- Job: ties together two parallel conveyor beams near the end where cartons enter.
- Datum: midway between the beams, at the height of their side slots; y up.
- The beams' inner faces are 136 apart. Each has a slot at y 0 for M6 slot nuts, and the beams can be shifted sideways before they are tightened down.
- Cartons slide over the gap with their floor at y 30.
- Each beam stands on feet along its outer side only. A 16 kg carton therefore rolls each beam inward with 9 Nm.
- Access for a hex key is from above, between the beams.
- Dry hall with cardboard dust.
- One per machine, 120 a year.

Both beams want to roll toward each other, so the tie has to resist bending as well as hold a distance. A channel does this: its two flanges lie flat against the beams and its back joins them.

It is 4 mm S235, laser cut and folded twice, 136 over the flanges so that it sets the gap. Along the beams it is 64 long. If it took the whole 9 Nm, the back would see 9,000 / (64 x 4² / 6) = 53 MPa, and a flange across its two screw holes 9,000 / (50.8 x 4² / 6) = 66 MPa, both well below the steel's 235.

The channel lies open side up, so the screw heads can be reached from above. Two 6.6 mm holes in each flange, 42 apart, stop it from turning in the slots. They go through the flanges at x = ±21, z = 24, level with the slots; without these four holes the channel couldn't be screwed to the beams. The flanges are 44 high with the holes 24 above the back, so their tops end 10 mm below the cartons.

The model, in CadQuery:

```python
"""Bridge. x runs along the beams and z points up; the origin is under the middle of the back, 24 below the brief's datum."""

import cadquery as cq

LANE = 145
BEAM_W = 154
BRACKET_SHEET = 4
SCREW_X, SCREW_Z, SCREW_HOLE = 21, 24, 6.6  # M6 clearance holes in the flanges, level with the beams' slots

length = 64
width = 2 * LANE - BEAM_W
height = 44
t = BRACKET_SHEET

inside = (
    cq.Workplane("XY", origin=(0, 0, t))
    .box(length, width - 2 * t, height - t, centered=(True, True, False))
    .edges("|X and <Z")
    .fillet(t)
)

# each cut passes through both flanges
screws = (
    cq.Workplane("XZ")
    .pushPoints([(-SCREW_X, SCREW_Z), (SCREW_X, SCREW_Z)])
    .circle(SCREW_HOLE / 2)
    .extrude(width / 2 + 1, both=True)
)

channel = (
    cq.Workplane("XY")
    .box(length, width, height, centered=(True, True, False))
    .edges("|X and <Z")
    .fillet(2 * t)
    .cut(inside)
    .cut(screws)
)

result = channel
```
